- Pushes a hard sealing tip onto the seat of a bellows-sealed gas valve, and lifts it 1.6 mm to open.
- Positions run outwards from the tip's back face, valve shut.
- Tip: 17-4PH, with a flange 6 mm across and 2.5 mm thick, then a 5.2 mm body.
- Chamber: 10.5 mm bore from -4 to 4.3 mm. Gas round the bellows must be able to escape past the stem.
- Bellows: 316L, two 0.1 mm plies, 9.4 mm outside, 6.3 mm bore; its flat end sits at 4 mm and needs a leak-tight joint. It must not be twisted or overstroked.
- Fixed ring: 5.2 mm bore from 26.5 to 30.2 mm.
- Return spring: pushes outwards with 19 N through a washer of 5.06 mm bore, outer face at 38.6 mm.
- Turning knob: presses with a flat hardened pad at 40.6 mm, up to 1,600 N.
- Line pressure pushes outwards with up to 335 N.
- 10,000 openings; bake-out at 120 °C; 400 a year.

I turn the stem from cold-drawn 316L hexagon bar, 9.5 mm across flats. The grade welds to the bellows, and the bar's flats leave the gas a way past the head. The head's corners, turned to 10.4 mm, guide it in the chamber; the 5 mm pin runs in the ring.

A lip is rolled over the tip's flange. Closing force goes straight through the flange, so the lip only has to pull the tip back.

A 6.2 mm spigot centres the bellows. Behind it a groove leaves a rim 0.4 mm thick, thin enough to melt evenly with the bellows' edge in a laser weld.

The 5.8 mm shank ends 1.6 mm short of the ring. This shoulder stops the lift before the bellows is overstroked; 335 N and the spring put about 68 MPa on its 5.2 mm².

The outer end is a 12 mm radius dome. It touches the pad near the axis, so little torque reaches the bellows. A 4 mm groove holds an E-clip for the spring's washer; there 1,600 N gives 1,600/12.6 = 127 MPa.

CAD program (CadQuery, mm):

```python
"""Stem."""

from math import sqrt
import cadquery as cq

PILOT_H = 0.4
STROKE = 1.6
HEAD_AF, HEAD_D, HEAD_LEN, HEAD_EDGE = 9.5, 10.4, 2.5, 0.3
STEM_D, PIN_D, DOME_R, THRUST_LAND = 5.8, 5, 12, 1.3
TIP_FLANGE_T = 2.5
STAKE_D, STAKE_BORE, STAKE_MOUTH, STAKE_T = 7, 6.1, 5.3, 0.45  # lip rolled over the tip's flange
BELLOWS_D = 9.4
LIP_T, LIP_GROOVE_D, LIP_GROOVE_W = 0.4, 8.2, 1.1  # on stem and ring, for the edge welds of the bellows' end flanges
SPIGOT_D, SPIGOT_H = 6.2, 1  # on stem and ring, centre the bellows by its bore
RING_FLANGE_T = 0.8
STOP_RIM_T = 1.2
SEAT_WASHER_T = 0.5
CLIP_GROOVE_D = 4
CLIP_T = 0.7
CLIP_GROOVE_W = 0.75
PAD_T = 1.2
PAD_SEAT_AT = 19.3
SET_DOG_D = 2.8
OPEN_SPARE, SHUT_SPARE = 0.3, 1  # the knob's free travel past each end of the stroke
KNOB_AT = 37.5
STEM_AT = 15  # the tip's back face; this and KNOB_AT run from the valve body's back face
THRUST_AT = KNOB_AT + PAD_SEAT_AT - PAD_T
CLIP_AT = THRUST_AT - THRUST_LAND - CLIP_T
SEAT_WASHER_AT = CLIP_AT - SEAT_WASHER_T
COLLAR_AT = SEAT_WASHER_AT - SHUT_SPARE
STOP_AT = COLLAR_AT - STOP_RIM_T
SET_AT = STOP_AT - OPEN_SPARE - STROKE - SET_DOG_D / 2
SPRING_AT = SET_AT - SET_DOG_D / 2 - SHUT_SPARE
BONNET_END = SPRING_AT - RING_FLANGE_T
RING_AT = BONNET_END - PILOT_H - LIP_GROOVE_W - LIP_T
BELLOWS_AT = STEM_AT + HEAD_LEN + LIP_GROOVE_W + LIP_T
STEM_LEN = THRUST_AT - STEM_AT
STEM_LIP = BELLOWS_AT - STEM_AT
SHANK_END = RING_AT - SPIGOT_H - STROKE - STEM_AT  # this shoulder meets the ring when the valve is open
DOME_FROM = STEM_LEN - DOME_R + sqrt(DOME_R ** 2 - PIN_D ** 2 / 4)
STAKE_LEN = TIP_FLANGE_T + STAKE_T * (STAKE_D ** 2 - STAKE_MOUTH ** 2) / (STAKE_D ** 2 - STAKE_BORE ** 2)  # before rolling
SHANK = [(STEM_D, SHANK_END), (STEM_D, STEM_LIP + SPIGOT_H + SPIGOT_D - STEM_D), (SPIGOT_D, STEM_LIP + SPIGOT_H), (SPIGOT_D, STEM_LIP),
         (BELLOWS_D, STEM_LIP), (BELLOWS_D, HEAD_LEN), (HEAD_D - 2 * HEAD_EDGE, HEAD_LEN), (HEAD_D, HEAD_LEN - HEAD_EDGE)]


def sleeve(outside, bore, length, z):
    """A sleeve that stands on height z."""
    return cq.Workplane("XY", origin=(0, 0, z)).circle(outside / 2).circle(bore / 2).extrude(length)


rolled = True

outline = [(0, 0), (HEAD_D - 2 * HEAD_EDGE, 0), (HEAD_D, HEAD_EDGE), *SHANK[::-1],
           (PIN_D, SHANK_END), (PIN_D, DOME_FROM)]  # (diameter, z)
dome_mid = (PIN_D / 4, STEM_LEN - DOME_R + sqrt(DOME_R ** 2 - PIN_D ** 2 / 16))

stem = (
    cq.Workplane("XZ")
    .polyline([(d / 2, z) for d, z in outline])
    .threePointArc(dome_mid, (0, STEM_LEN))
    .close()
    .revolve(360, (0, 0), (0, 1))
)

# the head's corners guide, its flats vent the room round the bellows
stem = stem.intersect(cq.Workplane("XY").polygon(6, 2 * HEAD_AF / sqrt(3)).extrude(STEM_LEN + 1))

stake_len = TIP_FLANGE_T if rolled else STAKE_LEN
stem = stem.union(sleeve(STAKE_D, STAKE_BORE, stake_len, -stake_len))
if rolled:
    stem = stem.union(sleeve(STAKE_D, STAKE_MOUTH, STAKE_T, -TIP_FLANGE_T - STAKE_T))

stem = (
    stem
    .cut(sleeve(HEAD_D, LIP_GROOVE_D, LIP_GROOVE_W, HEAD_LEN))
    .cut(sleeve(STEM_D, CLIP_GROOVE_D, CLIP_GROOVE_W, CLIP_AT + CLIP_T - CLIP_GROOVE_W - STEM_AT))
)

result = stem
```
